Above a wire bonder's tool, a small clamp holds gold wire of 18 to 75 µm between two sapphire pads. This is the jaw that opens.

Seen from the side, from the guide stud's axis:
- Stud: 3 mm in diameter. The jaw slides along it by 0.3 mm.
- A coil spring round the stud, 3.5 mm inside and 4.1 mm outside, presses on the jaw's outer face with 1 N.
- Solenoid plunger: 11 mm behind the stud and parallel to it, with an M2 thread 6.5 mm long. It pushes the jaw open with up to 4 N. An M2 nut 1.6 mm thick must also fit on the thread.
- Pad: 2.5 mm in diameter and 0.5 mm thick, centred 5 mm behind and 8.5 mm below, on the inner face.
- The vibrating horn's top is 13.8 mm below and must not be touched.
- The pads must stay parallel. The clamp is wiped with alcohol.
- 200 a year.

The spring presses at the stud, but the wire is held 9.9 mm away from it (5 mm back, 8.5 mm down). That offset gives 1 N x 9.9 mm = 10 N mm, which tries to tilt the jaw. A sliding hole alone would let the pads lean, so the jaw is also screwed onto the plunger and locked there by the nut.

- **Plate 2.5 mm thick:** gives the M2 thread 2.5 / 0.4 = 6 turns. With the nut it uses 4.1 mm of the plunger's 6.5 mm.
- **Stud hole 3.1 mm:** slides freely, and is still smaller than the spring's 3.5 mm bore, so the spring rests on the face.
- **Nose 4 mm wide:** leaves 0.75 mm round the pad. It ends 10.5 mm below the stud's axis, 3.3 mm above the horn.

The outline is laser-cut from 304 stainless sheet, which stands alcohol and sheds no rust on the wire. The holes are drilled afterwards, as they guide and hold the jaw.

The model, in build123d:

```python
"""Moving jaw. The solenoid's plunger is screwed into it and locked by a nut.

The origin lies on the inner face, 5 mm behind the stud's axis and level with it; y points back and z up.
"""

from build123d import *

RIGHT = (1, 0, 0)
BACK = (0, 1, 0)
UP = (0, 0, 1)
ADD = Mode.ADD
CUT = Mode.SUBTRACT
CLAMP_PUSH_Y = 6
CLAMP_STUD_Y = -5
JEWEL_DROP = 8.5


def on(at, way=UP, x=None):
    """The place at a point whose z axis points the given way."""
    return Location(Plane(origin=tuple(at), x_dir=x, z_dir=tuple(way)))


def outline(corners, plane=Plane.XY):
    """A sketch through corners (u, v) or (u, v, radius)."""
    with BuildSketch(plane) as sketch:
        with BuildLine():
            Polyline(*[c[:2] for c in corners], close=True)
        make_face()
        for corner in corners:
            if corner[2:] and corner[2]:
                fillet(sketch.vertices().sort_by_distance((*corner[:2], 0))[0], corner[2])
    return sketch.sketch


def prism(corners, axis, start, end, mode=ADD):
    """Extrudes corners along "X" (y, z), "Y" (x, z) or "Z" (x, y)."""
    plane, way = {"X": (Plane.YZ.offset(start), RIGHT), "Y": (Plane.XZ.offset(-start), BACK), "Z": (Plane.XY.offset(start), UP)}[axis]
    return extrude(outline(corners, plane), end - start, dir=way, mode=mode)


def boss(d, spots, way, length, mode=ADD):
    with Locations(*[on(at, way) for at in spots]):
        Cylinder(d / 2, length, align=(Align.CENTER, Align.CENTER, Align.MIN), mode=mode)


def drill(d, spots, way, depth):
    boss(d, spots, way, depth, CUT)


stud = 3.1
push = 2

with BuildPart() as jaw:
    prism([(-9, 4, 1), (-9, -3, 1), (-2, -6), (-2, -JEWEL_DROP - 2, 1), (2, -JEWEL_DROP - 2, 1), (2, -6), (10, -3, 1), (10, 4, 1)], "X", 0, 2.5)
    drill(stud, [(0, CLAMP_STUD_Y, 0)], RIGHT, 2.5)
    drill(push, [(0, CLAMP_PUSH_Y, 0)], RIGHT, 2.5)

result = jaw.part
```
